Behind each head of a sewing station, the edge of a thin shade hangs over the side of the moving table. We need something still for it to slide on.

Datum is the needle hole; the sewing surface is zero height. The support should begin 147 mm behind the needle, just after the needle plate, and carry on to about 1 m. Its inner edge lines up with the needle plate's, 35 mm toward the table; the table's top ends 5 mm further in. The shade reaches 15 mm past the needle on the other side. A bracket offers a flat top, 2 mm below the surface, from 155 to 385 mm behind the needle and 12 mm wide, centred 50 mm outward. It has three M5 threads on its centre line, 175, 270 and 365 mm behind the needle.

The cloth comes in from the far end, and its edge may droop. While it is sewn it runs back, off the needle plate and onto the near end. It brings about 3 N. Nothing may snag it. One part should fit left and right; 40 a year.

Most of this part hangs free: the bracket ends at 385 mm and the shelf goes on for another 620 mm. Flat 2 mm sheet would sag badly, so both long edges are folded down into 16 mm lips. On a 170 mm width they raise the section's stiffness from about 113 to 4100 mm⁴. Held fast across its whole width, it would sink by 1 to 1.5 mm at the tip under its own weight and 3 N of cloth. But the bracket holds only a 12 mm strip, and the flat sheet on both sides of it gives too: reckon with about 3 mm. The cloth can bear that, as the far end then only lies a little lower.

The far end slopes down at 15° over 36 mm and so picks up an edge that droops by up to 9 mm. The top is level with the sewing surface. The near end faces the cloth being sewn, and a square edge would catch it if it stood above the needle plate: its upper edge is rounded by 0.5 mm before anodising, on down the outside of both lips, and the shelf is set level with the plate. If it lay lower, the plate's rear edge would catch the cloth coming in, so the needle plate's designer is asked to round that upper edge by 0.5 mm too.

It is laser-cut and folded from 5052-H32, which bends without cracking, and anodised so that it does not mark the cloth. Three M5 button screws hold it to the bracket. The shape is symmetrical about its length, so the same part serves both heads. It is no armrest: 50 N at the tip already gives about 105 MPa in the lips.

The part in CadQuery (millimetres):

```python
"""Cloth shelf. Widens the table beside the seam, level with the needle plate; its far end slopes down.
x = 0 is the shelf's middle, 50 outward of the needle hole; y runs backward from the hole, and z = 0 is the sewing surface."""

import math
import cadquery as cq


def row(first, pitch, count):
    return [first + k * pitch for k in range(count)]


def size(span):
    return span[-1] - span[0]


M5_CLEARANCE = 5.5
SHEET, BEND = 2, 2  # thickness of the sheet, and its inner bend radius
NOSE = -35
PLATE_Y, RAMP, RAMP_ANGLE = (-132, 146), 36, 15
SHELF_X, SHELF_Y, SHELF_LIP = (NOSE, 135), (PLATE_Y[1] + 1, 960), 16  # carries the shade's edge behind the head
SHELF_SCREWS = [(0, y) for y in row(175, 95, 3)]
SHELF_EDGE = 0.5  # rounding of the near end, which faces the cloth being sewn


def block(width, top, radius):
    """A block as long as the shelf, from the lips' lower edge up to top, with its upper long edges rounded."""
    return (
        cq.Workplane("XY", origin=(0, SHELF_Y[0], -SHELF_LIP))
        .box(width, size(SHELF_Y), SHELF_LIP + top, centered=(True, False, False))
        .edges("|Y and >Z")
        .fillet(radius)
    )


y1, z = SHELF_Y[1], -SHEET / 2
angle = math.radians(RAMP_ANGLE)
run, fall = RAMP * math.cos(angle), RAMP * math.sin(angle)

# the shelf with its two lips
shelf = block(size(SHELF_X), 0, BEND + SHEET).cut(block(size(SHELF_X) - 2 * SHEET, -SHEET, BEND))

# the far end, between the bends of the lips
fold = y1 + 10
miter = SHEET / 2 * math.tan(angle / 2)
dy, dz = SHEET / 2 * math.sin(angle), SHEET / 2 * math.cos(angle)
ramp = (
    cq.Workplane("YZ")
    .polyline([
        (y1, 0),
        (fold + miter, 0),
        (fold + run + dy, z - fall + dz),
        (fold + run - dy, z - fall - dz),
        (fold - miter, -SHEET),
        (y1, -SHEET),
    ])
    .close()
    .extrude(size(SHELF_X) / 2 - SHEET - BEND, both=True)
    .edges(cq.selectors.NearestToPointSelector((0, fold + miter, 0)))
    .fillet(BEND + SHEET)
    .edges(cq.selectors.NearestToPointSelector((0, fold - miter, -SHEET)))
    .fillet(BEND)
)

result = (
    shelf.union(ramp)
    .copyWorkplane(cq.Workplane("XY"))
    .pushPoints(SHELF_SCREWS)
    .hole(M5_CLEARANCE, SHEET)
    .faces("<Y")
    .edges(">Z")
    .fillet(SHELF_EDGE)  # runs on round the bends and down the lips
)
```
